This reinforcement lies in the upper face of a regulator's rubber diaphragm, which is moulded onto it, and keeps the 1.1 mm web from ballooning under air pressure from below, 0.7 MPa in use and 1.5 MPa at proof. A Ø36 plate and disc clamp the web around a Ø10 hub, and the chamber wall stands at Ø51, outside which the rubber ends in a clamped bead of Ø53.3 to Ø56.4. The centre travels 2 mm down and 1.2 mm up from the level of the bead at −5 to 60 °C, and 60,000 pieces are needed a year.

Cloth hardly stretches, yet the centre must move. Across the free 7.5 mm between plate and wall, a flat piece would have to grow to √(7.5² + 2²) = 7.76 mm, or by 3.5%. So a ring-shaped fold, 1.8 mm high, is formed midway between them and stores about 1.2 mm of spare length. It bulges upward, away from the pressure, so the air keeps it in shape instead of turning it inside out.

At proof pressure, the 45° flanks carry about 1.5 × 7.5 / 2 / sin 45° = 8 N/mm. Woven polyester of 0.3 mm with a strength of 25 N/mm leaves a margin of three.

The outer edge, at Ø55, ends inside the bead, which anchors it and still has rubber all round for sealing. The centre hole is Ø10, so plate and disc grip the cloth too.

It is stretched hot over a form and trimmed. The sloping flanks let it lift straight off, and it keeps the fold when it is laid in the rubber mould.

CAD program (OpenSCAD, mm):

```openscad
// Diaphragm fabric.

$fn = 192;

CHAMBER_R = 25.5;
RECESS_R = 28.5;
RECESS_Z = 22.5;
BEAD_W = 2;
DISC_R = 18;
WEB_T = 1.1;
WEB_BORE = 5;
FABRIC_T = 0.3;
WAVE_R = (DISC_R + CHAMBER_R) / 2;
WAVE_H = 2.4;
FABRIC_R = RECESS_R - BEAD_W / 2;
PLATE_Z = RECESS_Z + WEB_T;

function lean(height, degrees) = abs(height) * tan(degrees);

function unit(v) = v / norm(v);

function reversed(list) = [for (i = [len(list) - 1 : -1 : 0]) list[i]];

// The arc of a radius that rounds corner p between its neighbours a and b.
function rounded(a, p, b, radius) =
    let (
        u = unit(a - p),
        v = unit(b - p),
        half = acos(u * v) / 2,
        centre = p + unit(u + v) * radius / sin(half),
        middle = atan2(-u.y - v.y, -u.x - v.x),
        swing = sign(cross(u, v)) * (90 - half),
        steps = max(2, round($fn * (180 - 2 * half) / 360))
    )
    [for (i = [0 : steps])
        let (angle = middle + swing * (1 - 2 * i / steps))
        centre + radius * [cos(angle), sin(angle)]];

// A closed outline; a third number rounds that corner.
module outline(points) {
    n = len(points);
    xy = [for (p = points) [p[0], p[1]]];
    polygon([for (i = [0 : n - 1])
        each len(points[i]) == 3
            ? rounded(xy[(i + n - 1) % n], xy[i], xy[(i + 1) % n], points[i][2])
            : [xy[i]]]);
}

// Revolves (radius, height) points about the Z axis.
module turned(points) {
    rotate_extrude() outline(points);
}

// The diaphragm's convolution with its 45 deg flanks, from the inside out, at a height over the underside.
function wave(height) =
    let (z = RECESS_Z + height, half = WAVE_H + lean(height, 22.5))
    [[WAVE_R - half, z, 1.6 - height],
     [WAVE_R, z + half, 1.5 + height],
     [WAVE_R + half, z, 1.6 - height]];

under = WEB_T - FABRIC_T;

module fabric() {
    turned([
        [WEB_BORE, RECESS_Z + under], each wave(under), [FABRIC_R, RECESS_Z + under],
        [FABRIC_R, PLATE_Z], each reversed(wave(WEB_T)), [WEB_BORE, PLATE_Z]
    ]);
}

fabric();
```
